This gear turns a toy's wheel axle and also keeps that axle in place endwise.

- Axle: 4.0 mm steel, knurled where the gear sits. The gear must not slip at 74 mN·m.
- Bearing faces round the axle: one at 0 (the datum), the other at 7.9 mm. The gear runs between them.
- Driving pinion: 10 teeth, module 0.5, shift +0.3, 11.5 mm from the axle, from −0.7 to 4.5 mm. Required ratio 3.6:1.
- Space: radius 9.5 mm up to 4.8 mm, and 3.7 mm beyond.
- Speed up to 142 rpm, both ways, in grease.
- Annual need: 120,000.

Ten teeth at 3.6:1 need 36 here, and module 0.5 then gives the 11.5 mm centre distance. The −0.3 shift matches the pinion.

This is the most heavily loaded mesh: 74 / 9 = 8.2 N at the pitch circle. A 4 mm face keeps the root stress near 14 MPa, with a form factor of 0.3, and the roots are rounded.

The hub carries on beyond the teeth to a total length of 7.3 mm. That gives a long grip on the knurl and fills the space between the bearings, apart from 0.6 mm of end play. The bore is 3.96 mm, a light press on the 4 mm axle, with a lead-in at the hub's end.

A ring-shaped recess leaves a 1.8 mm web between hub and rim. Without it the moulding would be a thick disc that sinks and distorts the teeth. Acetal also slides well against the bearing faces.

The model, in FreeCAD:

```python
"""Output gear. Z runs along the axle toward the hub's end; the brief's datum, the bearing face at 0, lies at z = 52.4."""

import math
import FreeCAD as App
import Part
from FreeCAD import Vector

DRAFT = 0.6
AXLE_D = 4
AXLE_GRIP = 0.04
HUB_R = 3.5
MODULE = 0.5
SHIFT = 0.3
BACKLASH = 0.09
ROOT_ROUND = 0.12
OUTPUT_TEETH = 36
OUTPUT_Y = (52.7, 56.7)
HUB_END = 60
Z = Vector(0, 0, 1)
SLOPE = math.tan(math.radians(DRAFT))


def bore(r, start, end, lead=0.3):
    """A hole with a lead-in at start."""
    hole = Part.makeCylinder(r, start - end, Vector(0, 0, end))
    mouth = Part.makeCone(r + lead + 0.05, r - 0.1, lead + 0.15, Vector(0, 0, start + 0.05), -Z)
    return hole.fuse(mouth)


def half_tooth(teeth, shift, r):
    """Half the angle that a 20 degree involute tooth takes at radius r."""
    pressure = math.radians(20)
    involute = lambda a: math.tan(a) - a
    thickness = MODULE * (math.pi / 2 + 2 * shift * math.tan(pressure)) - BACKLASH
    return thickness / (MODULE * teeth) + involute(pressure) - involute(math.acos(min(MODULE * teeth / 2 * math.cos(pressure) / r, 1)))


def toothed(teeth, shift, z0, z1, addendum=0.95):
    """Involute teeth with round roots."""
    pitch = MODULE * teeth / 2
    root, tip = pitch + MODULE * (shift - 1.25), pitch + MODULE * (shift + addendum)
    foot = root + ROOT_ROUND
    start = max(foot, pitch * math.cos(math.radians(20)))
    middle = (start + tip) / 2
    step, edges = 2 * math.pi / teeth, []

    def point(r, a):
        return Vector(r * math.cos(a), r * math.sin(a), z0)

    def flank(k, r, s):
        return point(r, k * step + s * half_tooth(teeth, shift, r))

    for k in range(teeth):
        if start > foot:
            edges.append(Part.LineSegment(flank(k, foot, -1), flank(k, start, -1)).toShape())
        edges.append(Part.Arc(flank(k, start, -1), flank(k, middle, -1), flank(k, tip, -1)).toShape())
        edges.append(Part.LineSegment(flank(k, tip, -1), flank(k, tip, 1)).toShape())
        edges.append(Part.Arc(flank(k, tip, 1), flank(k, middle, 1), flank(k, start, 1)).toShape())
        if start > foot:
            edges.append(Part.LineSegment(flank(k, start, 1), flank(k, foot, 1)).toShape())
        edges.append(Part.Arc(flank(k, foot, 1), point(root, (k + 0.5) * step), flank(k + 1, foot, -1)).toShape())
    return Part.Face(Part.Wire(edges)).extrude(Z * (z1 - z0))


def make_output_gear():
    bottom, top = OUTPUT_Y
    web = bottom + 1.8
    hub_length = HUB_END - top
    hub = Part.makeCone(HUB_R, HUB_R - SLOPE * hub_length, hub_length, Vector(0, 0, top))
    gear = toothed(OUTPUT_TEETH, -SHIFT, bottom, top).fuse(hub).removeSplitter()

    recess = Part.makeCone(6.6, 6.8, top - web, Vector(0, 0, web))
    core = Part.makeCone(HUB_R + 0.4, HUB_R + 0.2, top - web, Vector(0, 0, web))
    gear = gear.cut(recess.cut(core))

    gear = gear.cut(bore((AXLE_D - AXLE_GRIP) / 2, HUB_END, bottom))
    return gear.removeSplitter()


result = make_output_gear()
Part.show(result)
```
